Where the lead leaves a small servo's case, something has to hold it, so that a tug or a bend does not reach the solder joints inside. The lead is a flat ribbon of five wires, each 0.8 mm thick, 4.0 mm wide in all.

The opening is in the case's end wall, which is 1.4 mm thick. It is 5.4 mm wide and 2.2 mm high, with 0.4 mm corner radii. The seam between two case parts runs through it, so the part is laid in from the open side and the second case part closes on it. Take the wall's outer face as datum: up to 6 mm may stand outside. Inside, the columns of two case screws stand against the wall, one on each side of the opening, with 6.7 mm between them.

The car runs outdoors in dust and grit, and the lead is flexed mostly at assembly. The part is threaded on the ribbon before soldering. Quantity: 200,000 a year.

The closing case can do the gripping. I make the neck 2.7 mm high for the 2.2 mm opening, so it is squeezed by 0.5 mm. The slot through it is 4.1 x 0.9 mm, only 0.1 mm over the ribbon, and threads on easily. The squeeze closes that gap and clamps the wires. It also fills the opening against dust.

This needs a soft material, so the part is moulded in TPE; a hard one would hold the seam open.

Flanges of 6.4 x 4 mm on both sides of the wall keep the part from being pulled out or pushed in. They stand 1.5 mm apart, 0.1 mm more than the wall. Outside, a nose reaches 3.1 mm from the wall, so the ribbon bends beyond the edge of the case.

A slide in the mould forms the slot. How hard a tug the grip withstands is to be tested.

The part in CadQuery (millimetres):

```python
"""Strain relief. Origin on the case's end face. The notch squeezes its neck, which then grips the ribbon."""

import cadquery as cq

CORNER_R = 0.4
CASE_WALL = 1.4
FIT, LEAD_IN = 0.1, 0.3  # play in all, of the wall between the flanges and of the ribbon in its slot; and the radius on the outer flange's edges
NOSE_L = 3.1
NOSE_W = 5.4
NOSE_H = 2.6
FLANGE_T = 1.1
FLANGE_W = 6.4
FLANGE_H = 4
NOTCH_W, NOTCH_H, NECK_SQUEEZE = 5.4, 2.2, 0.25
WIRE_D = 0.8


def ribbon_slot():
    return cq.Workplane("YZ").slot2D(5 * WIRE_D + FIT, WIRE_D + FIT)


nose = (
    cq.Workplane("YZ")
    .rect(NOSE_W, NOSE_H)
    .extrude(-NOSE_L)
    .edges("|X")
    .fillet(2 * CORNER_R)
    .faces("<X")
    .edges()
    .fillet(CORNER_R)
)
outer_flange = (
    cq.Workplane("YZ")
    .rect(FLANGE_W, FLANGE_H)
    .extrude(-FLANGE_T)
    .edges("|X")
    .fillet(CORNER_R)
    .faces("<X")
    .edges()
    .fillet(LEAD_IN)
)
inner_flange = (
    cq.Workplane("YZ")
    .workplane(offset=CASE_WALL + FIT)
    .rect(FLANGE_W, FLANGE_H)
    .extrude(FLANGE_T)
    .edges("|X")
    .fillet(CORNER_R)
)
neck = (
    cq.Workplane("YZ")
    .rect(NOTCH_W, NOTCH_H + 2 * NECK_SQUEEZE)
    .extrude(CASE_WALL + FIT)
    .edges("|X")
    .fillet(CORNER_R)
)

result = (
    nose.union(outer_flange)
    .union(neck)
    .union(inner_flange)
    .cut(ribbon_slot().extrude(NOSE_L, both=True))
)
```
